- The soft pad on a robot gripper's finger.
- Datum: the finger's front pin at (0, 0). x points forward, y away from the gripper's middle.
- It sits on an aluminium blade 11 mm wide, between y = −2.5 and −6.5, free from x = 7 on. The blade ends in a half circle of 5.5 mm radius round x = 26, and has 3 mm holes through its thickness at x = 14 and 26.
- When shut, the gripper's middle is at y = −10.4, and the two pads must meet there.
- Fully open, the blades' faces are 109.6 mm apart, and parts 90 mm wide must fit between the pads.
- Presses with 40 N; two pads carry a 2 kg part by friction, also while the arm speeds it up at half a g. Parts may carry a film of oil.
- Stay within 24 mm of width.
- Worn pads are replaced; 6,000 a year.

A film of oil on the parts asks for an oil-resistant rubber, so the pad is moulded in NBR.

It is 8.5 mm thick from the blade's back, so its face lies at y = −11. That is 0.6 mm past the gripper's middle: the pads squeeze each other when shut, and hold thin parts too. Fully open, they still leave 109.6 − 2 × 4.5 = 100.6 mm.

The pad is 20 mm wide with a round end. With its front edge rounded to 1.5 mm and its face grooved, about 235 mm² of flat face remain, and 40 N press with 0.17 MPa.

A smooth face would not hold an oily 2 kg part. Speeded up at half a g, the part pulls with 2 × 1.5 × 9.81 = 29.4 N, so two pads at 40 N need a friction of 29.4 / 80 = 0.37. Smooth rubber on a film of oil gives about 0.1 to 0.2, which holds 8 to 16 N: less than the part's 20 N at rest. So the face has crossed grooves 1 mm wide and 1 mm deep, one every 4 mm, which let the oil out from under the rubber. How much friction they win back, only a test can show. Until grooved pads have held an oiled 2 kg part at half a g, the gripper must not lift oily parts over 0.5 kg.

A groove 11 mm wide and 4 mm deep takes the blade flush. It leaves 4.5 mm of rubber at the sides, the end and the front, and 3.5 mm under the face's grooves. Two 3 mm pegs stand in the groove and enter the blade's holes. They place the pad, but are too soft to carry much of the pull along the finger. The glue carries it: one pad's 15 N on the 240 mm² of the groove's floor are 0.06 MPa, which is little for a glue that bonds NBR to aluminium. The pegs end 1 mm below the back.

CAD program (build123d, mm):

```python
"""Fingertip."""

from collections import namedtuple
from build123d import *

Holes = namedtuple("Holes", "at d depth")
FINGER_T = 11
BLADE_Y, BLADE_T, BLADE_END, BLADE_HOLES = -2.5, 4, 26, Holes([(14, 0), (26, 0)], 3, 4)
TIP_X, TIP_W, TIP_T = 7, 20, 8.5
FACE_GROOVE, GROOVE_STEP = 1, 4  # wide and deep; from one to the next


def circles(plane, at, diameter):
    with BuildSketch(plane) as sketch:
        with Locations(*at):
            Circle(diameter / 2)
    return sketch.sketch


def flank(side, y):
    """The plane at side * y, facing outward; u is x for the near side (-1) and -x for the far one, v is z."""
    return Plane((0, side * y, 0), x_dir=(-side, 0, 0), z_dir=(0, side, 0))


def tongue(plane, start, width):
    """A strip from start to the round end of the finger."""
    with BuildSketch(plane) as strip:
        with Locations((BLADE_END, 0)):
            Circle(width / 2)
            Rectangle(BLADE_END - start, width, align=(Align.MAX, Align.CENTER))
    return strip.sketch


def face_grooves(plane):
    """Crossed grooves that let oil out from under the face."""
    with BuildSketch(plane) as grooves:
        with Locations(*((x, 0) for x in range(10, 31, GROOVE_STEP))):
            Rectangle(FACE_GROOVE, 2 * TIP_W)
        with Locations(*((BLADE_END, z) for z in range(-6, 7, GROOVE_STEP))):
            Rectangle(2 * BLADE_END, FACE_GROOVE)
    return grooves.sketch


back = flank(-1, -BLADE_Y)
with BuildPart() as tip:
    extrude(tongue(back, TIP_X, TIP_W), TIP_T)
    fillet(tip.faces().sort_by(Axis.Y)[0].edges(), 1.5)
    extrude(tongue(back, 0, FINGER_T), BLADE_T, mode=Mode.SUBTRACT)
    extrude(circles(back.offset(1), BLADE_HOLES.at, BLADE_HOLES.d), BLADE_T)
    extrude(face_grooves(back.offset(TIP_T)), FACE_GROOVE, both=True, mode=Mode.SUBTRACT)

result = tip.part
```
